Design the wheel that turns a rubber track round at the vehicle's front end. Radii are from its axis.

The track's steel cores must seat at 137 mm radius. Their guide horns stand 28 mm inward in two rows, 24 mm apart, and the wheel runs between the rows. It mounts on a turned hub with a 63.95 mm pilot and a 96 mm flange on one side. The flange has six 9 mm holes on an 80 mm circle.

Track pull reaches about 8 kN, and an obstacle can add 4.4 kN at right angles to it. Turning on the spot pushes the rim sideways with 0.7 kN. The wheel turns at up to 100 rpm in mud and grit. Someone lifts it into place by hand, so weight matters. We build 200 a year.

Between horns 24 mm apart, a 20 mm plate has 2 mm free on each side. A flat disc of that thickness can be cut by laser from S355 with no pattern or mould, so that is the whole wheel. It is 274 mm across, as the cores' seat asks.

Nine windows take out about 2.8 kg and let mud fall through. They leave spokes 18 mm wide and a rim 30 mm deep. The two loads combine to about 9 kN; if a single spoke carried all of it, 18 × 20 mm would see 25 MPa. The 0.7 kN sideways, 84 mm from a spoke's root, would bend a single one to about 50 MPa. The windows' corners are rounded, 10 mm at the rim and 5 mm at the hub.

The laser leaves the 64 mm bore small, and it is then bored to fit the pilot. Six M8 threads go straight through the disc, so the screws come from the flange's side and need no nuts. The disc is painted.

The model, in CadQuery:

```python
"""Idler."""

from math import asin, cos, degrees, radians, sin
import cadquery as cq

EDGE = 0.5  # lead-in of turned edges
RUN_R = 137
WHEEL_T = 20
SPOKES = 9
HUB_D = 64
DISC_BOLT_R = 40
DISC_ANGLES = range(0, 360, 60)


def polar(r, angle):
    return r * cos(radians(angle)), r * sin(radians(angle))


def circle_of(r, angles):
    return [polar(r, a) for a in angles]


def spoked_disc(d, t, bore, inner, outer, spoke, corner):
    """A wheel cut from plate, with a spoke toward -x."""
    half = 180 / SPOKES
    inner_angle = half - degrees(asin(spoke / 2 / inner))
    outer_angle = half - degrees(asin(spoke / 2 / outer))
    window = (
        cq.Workplane("XY")
        .moveTo(*polar(inner, -inner_angle))
        .lineTo(*polar(outer, -outer_angle))
        .threePointArc((outer, 0), polar(outer, outer_angle))
        .lineTo(*polar(inner, inner_angle))
        .threePointArc((inner, 0), polar(inner, -inner_angle))
        .close()
        .extrude(t)
    )
    window = window.edges("|Z").edges(">X").fillet(corner)
    window = window.edges("|Z").edges("<X").fillet(corner / 2)

    disc = (
        cq.Workplane("XY")
        .circle(d / 2)
        .circle(bore / 2)
        .extrude(t)
        .edges("%CIRCLE")
        .edges(cq.selectors.RadiusNthSelector(0))
        .chamfer(EDGE)
    )
    for i in range(SPOKES):
        disc = disc.cut(window.rotate((0, 0, 0), (0, 0, 1), i * 360 / SPOKES))
    return disc


idler = (
    spoked_disc(2 * RUN_R, WHEEL_T, HUB_D, 53, 107, 18, 10)
    .faces(">Z")
    .workplane(origin=(0, 0, WHEEL_T))
    .pushPoints(circle_of(DISC_BOLT_R, DISC_ANGLES))
    .hole(8)
)

result = idler
```
